A drone's water tank rests on its frame at four points, and each needs a boss that takes a screw without letting water out. The tank is HDPE with a 4 mm wall and has a 28 mm round hole at each point, in a flank that faces outward and 41° down. Outside, a 4 mm metal tab with a 10 mm hole lies on the boss, held by an M8 × 16 screw. The screw goes into a brass insert, 15 mm long and 14 mm over its knurl, which is pressed in hot and wants a 13.5 mm hole. At twice their weight, the tank's load and the battery on top of it put 333 N straight down on each point. Nothing limits the depth inside the tank. We need 600 a year.

HDPE is the choice because it welds to the HDPE tank; few glues hold on it. The boss is round, so it can be spin-welded, and at 600 a year it is turned from bar.

On the sloping flank the 333 N split into 217 N that press the boss against the tab and 252 N along it. A flange 50 mm across and 3 mm thick spreads both over the 4 mm wall and gives the weld its area. A 27.8 mm spigot centres the boss in the tank's hole.

The spigot reaches 17 mm inward. The insert's hole is blind, 17 mm deep from the face, with 3 mm of plastic below it, so no leak path follows the screw. About 7 mm of wall remains round the insert for its knurl to grip.

The model, in CadQuery:

```python
"""Tank boss."""

import cadquery as cq

BOSS_FLANGE = (50, 3)
BOSS_SPIGOT = (28, 17)
INSERT_HOLE = 13.5
INSERT_L = 15


def boss_section(flange):
    """From the spigot's end round the outside into the insert's hole, which is blind, so no water gets by; z = 0 lies on the tank."""
    r, end, floor = BOSS_SPIGOT[0] / 2 - 0.1, -BOSS_SPIGOT[1], flange - INSERT_L - 2
    return [(0, end), (r - 1, end), (r, end + 1), (r, 0), (BOSS_FLANGE[0] / 2, 0), (BOSS_FLANGE[0] / 2, flange), (INSERT_HOLE / 2, flange), (INSERT_HOLE / 2, floor), (0, floor)]


points = boss_section(BOSS_FLANGE[1])

result = cq.Workplane("XZ").polyline(points).close().revolve(360, (0, 0, 0), (0, 1, 0))
```
